A welding robot's turret has a cable duct with a hand opening in its upright outer wall, through which a fitter reaches the nuts of two conduit fittings. We need the lid for it.

Dimensions are in mm, x from the swivel axis and z from the floor. The opening runs from x -84 to 76 and z 264 to 300. The wall's face runs from x -119 to 100 and from z 244 up to a roofline: 312 at the left end, 336 between x 40 and 66, and 312 again at the right end. Its side and bottom edges are rounded by 4. A millimetre or two past the roofline does no harm. M5 threads are at (-106, 294), (50, 325), (88, 304), (60, 256) and (-106, 256).

The lid carries no load but meets spatter and the odd knock. It comes off only for repairs. 1,000 a year.

A lid that only keeps spatter out can be a flat blank: 2 mm DC01 sheet, laser cut, deburred and powder coated. Steel stands hot spatter, and a flat part needs no tool.

The outline runs from x -115 to 97 and starts at z 248, a few millimetres inside the wall's edges at the sides and bottom. Its top follows the roofline, so the screw at z 325 has sheet round it. The lid overlaps the opening by at least 16 mm all round. Corners are rounded to 5 mm for the hands that take it off.

The five holes are 5.5 mm for the M5 screws, which gives 0.5 mm of play against the tapped casting.

The part in CadQuery (millimetres):

```python
"""Duct cover, drawn lying flat: x is the brief's x, y is the brief's z, and z points outward from the wall's face, where it is 0."""

import cadquery as cq

CLEARANCE = {3: 3.4, 4: 4.5, 5: 5.5, 6: 6.6, 8: 9, 10: 11, 12: 13.5, 16: 18}

TUB_TOP = 312
DUCT_X, DUCT_BOTTOM = (-120, 102), 243
DUCT_ROOF = [(-110, TUB_TOP), (40, 336), (66, 336), (98, TUB_TOP)]
DUCT_COVER_T = 2
DUCT_COVER_SCREWS = [(-106, 294), (50, 325), (88, 304), (60, 256), (-106, 256)]


left, right, low = DUCT_X[0] + 5, DUCT_X[1] - 5, DUCT_BOTTOM + 5
cover = (
    cq.Workplane("XY")
    .polyline([(left, low), (right, low), (right, TUB_TOP), *DUCT_ROOF[2:0:-1], (left, TUB_TOP)])
    .close()
    .extrude(DUCT_COVER_T)
    .edges("|Z")
    .fillet(5)
    .faces(">Z")
    .workplane(origin=(0, 0, 0))
    .pushPoints(DUCT_COVER_SCREWS)
    .hole(CLEARANCE[5])
)

result = cover
```
